- Forms the solid end of a sandwich arm, under one rotor motor of a quadcopter.
- Datum: the motor's axis; the arm runs off toward −x.
- Two 0.3 mm aluminium skins, 6.4 mm apart, are bonded over and under this part and trimmed to it.
- The arm's wooden core meets it at x = −30 and is 15 mm wide there.
- The motor's foot is 27 mm across. Four M3 screws come from below at (±8, 0) and (0, ±9.5) and clamp through skins and seat.
- The shaft's end and its 7 mm clip turn just under the foot, reaching 2.2 mm down.
- Loads: 3.8 N up, 0.065 N m about the axis.
- It sits at the arm's tip, in moving air indoors, where mass slows the vehicle's turning.
- 10 a year.

Clamping four screws through wood would crush it, so the arm's end needs a denser filling. PA12 printed in powder suits ten a year: no tool is needed, and the pockets cost nothing.

The plan is a disc 36 mm across, which reaches 4.5 mm outside the motor's foot. The bonded rim there narrows to 1.7 mm at the four pockets, and the slot interrupts it toward the arm. It runs into the 15 mm arm through 25 mm radii. The thickness is the 6.4 mm between the skins.

Material stays where the screws clamp: 3.2 mm holes with 3.4 to 4 mm of nylon between each and the nearest pocket or slot, and 1.9 mm between the two at (±8, 0) and the centre hole. Elsewhere it is cut away, by four 7 mm pockets on the diagonals and a 14 × 10 mm slot toward the arm. The skins close these over and carry the bending. All of them run right through, so loose powder falls out. The 9 mm centre hole clears the turning 7 mm clip by 1 mm all round.

The part in CadQuery (millimetres):

```python
"""Front left seat.

The origin lies on the motor's axis, level with the upper skin's outer face, 0.3 mm above this part.
No rod is tied to this seat.
"""

from math import sqrt
import cadquery as cq

REACH = 170
CLEAR = {2: 2.2, 2.5: 2.7, 3: 3.2}  # close clearance holes
SKIN_T, CORE_T = 0.3, 6.4
ARM_W, ARM_BLEND = 15, 25
PAD_R, SEAT_START = 18, 140
PAD_HOLE_D, POCKET_D, POCKET_R = 9, 7, 12.8
MOTOR_HOLES = ((8, 0), (-8, 0), (0, 9.5), (0, -9.5))  # the 16 x 19 M3 motor foot

# The blends' centres, and where the blends meet the round pad
blend_y = ARM_W / 2 + ARM_BLEND
blend_x = -sqrt((PAD_R + ARM_BLEND) ** 2 - blend_y ** 2)
pad_x, pad_y = (v * PAD_R / (PAD_R + ARM_BLEND) for v in (blend_x, blend_y))

seat = (
    cq.Workplane("XY", origin=(0, 0, -SKIN_T))
    .moveTo(SEAT_START - REACH, -ARM_W / 2)
    .lineTo(blend_x, -ARM_W / 2)
    .tangentArcPoint((pad_x, -pad_y), relative=False)
    .threePointArc((PAD_R, 0), (pad_x, pad_y))
    .tangentArcPoint((blend_x, ARM_W / 2), relative=False)
    .lineTo(SEAT_START - REACH, ARM_W / 2)
    .close()
    .extrude(-CORE_T)
    .pushPoints([(0, 0)])
    .circle(PAD_HOLE_D / 2)
    .cutBlind(-CORE_T)
    .pushPoints(MOTOR_HOLES)
    .circle(CLEAR[3] / 2)
    .cutBlind(-CORE_T)
    .polarArray(POCKET_R, 45, 360, 4)
    .circle(POCKET_D / 2)
    .cutBlind(-CORE_T)
    .pushPoints([(-PAD_R - 2, 0)])
    .slot2D(2 * POCKET_D, POCKET_D + 3)
    .cutBlind(-CORE_T)
)

result = seat
```
